- Covers the side of a crawler machine below its engine deck, to keep mud off the hoses and cables under there.
- Datum: the lower outer edge of the deck's side beam. The beam's underside is flat, 100 wide and 2,310 long.
- Nothing may stand out past the beam's outer face.
- The track's shoes pass below. Their highest point in this stretch is about 600 under the datum.
- Load: its own weight, caked mud and engine vibration. Nobody steps on it.
- Rain, mud, stone dust.
- 80 a year, two to a machine.

With so little load, a thin sheet does if its shape makes it stiff. I take 5 mm S235, laser cut and bent three times along its full 2,310 mm.

The top flange is 70 wide and lies flat under the beam, where it is welded. The wall then drops 190 flush with the beam's outer face, so the machine gets no wider. Below that it turns inward over 50 mm and ends in a level lip 100 wide, 260 under the datum. The lip stiffens the free edge against vibration and catches spray from below. Some 340 mm remain above the track.

All bends have an inside radius of 10, twice the thickness, so one tool setting makes them. The section is the same along its whole length, so one part serves both sides of the machine when turned round.

The part in FreeCAD (millimetres):

```python
"""Deck skirt. z is the height above the ground, y runs inward and x = 0 is mid-length: the datum edge lies at y = 0, z = 1480."""

import math
import FreeCAD as App
import Part
from FreeCAD import Vector

BEND_RADIUS = 2  # inside, in thicknesses
DECK_FRONT = -3500
DECK_REAR = -1190
DECK_SKIRT_SECTION = [(70, 1480), (0, 1480), (0, 1290), (50, 1220), (150, 1220)]
DECK_SKIRT_T = 5


def outline(corners):
    """A polygon; a corner (u, v, radius) is rounded."""
    edges, stops = [], []
    for before, corner, after in zip(corners[-1:] + corners[:-1], corners, corners[1:] + corners[:1]):
        here = Vector(0, corner[0], corner[1])
        radius = corner[2]
        if radius:
            back = (Vector(0, before[0], before[1]) - here).normalize()
            on = (Vector(0, after[0], after[1]) - here).normalize()
            half = math.acos(back.dot(on)) / 2
            reach = radius / math.tan(half)
            middle = here + (back + on).normalize() * (radius * (1 / math.sin(half) - 1))
            stops.append((here + back * reach, middle, here + on * reach))
        else:
            stops.append((here,))
    for stop, following in zip(stops, stops[1:] + stops[:1]):
        if len(stop) == 3:
            edges.append(Part.Arc(*stop).toShape())
        if (following[0] - stop[-1]).Length > 1e-6:
            edges.append(Part.LineSegment(stop[-1], following[0]).toShape())
    return Part.Face(Part.Wire(edges))


def strip(line, thickness):
    """The section of a bent sheet. One face follows the line, the metal lies to its left, and every bend turns left."""
    points = [Vector(u, v, 0) for u, v in line]
    ways = [(b - a).normalize() for a, b in zip(points, points[1:])]
    face, back = [], []
    for point, come, go in zip(points, ways[:1] + ways, ways + ways[-1:]):
        across = point + Vector(-come.y - go.y, come.x + go.x, 0) * (thickness / (1 + come.dot(go)))
        bent = come.cross(go).z > 1e-9
        face.append((point.x, point.y, thickness * (BEND_RADIUS + 1) if bent else 0))
        back.append((across.x, across.y, thickness * BEND_RADIUS if bent else 0))
    return outline(face + back[::-1])


width = DECK_REAR - DECK_FRONT
section = strip(DECK_SKIRT_SECTION, DECK_SKIRT_T)
section.translate(Vector(-width / 2, 0, 0))

result = section.extrude(Vector(width, 0, 0))
Part.show(result)
```
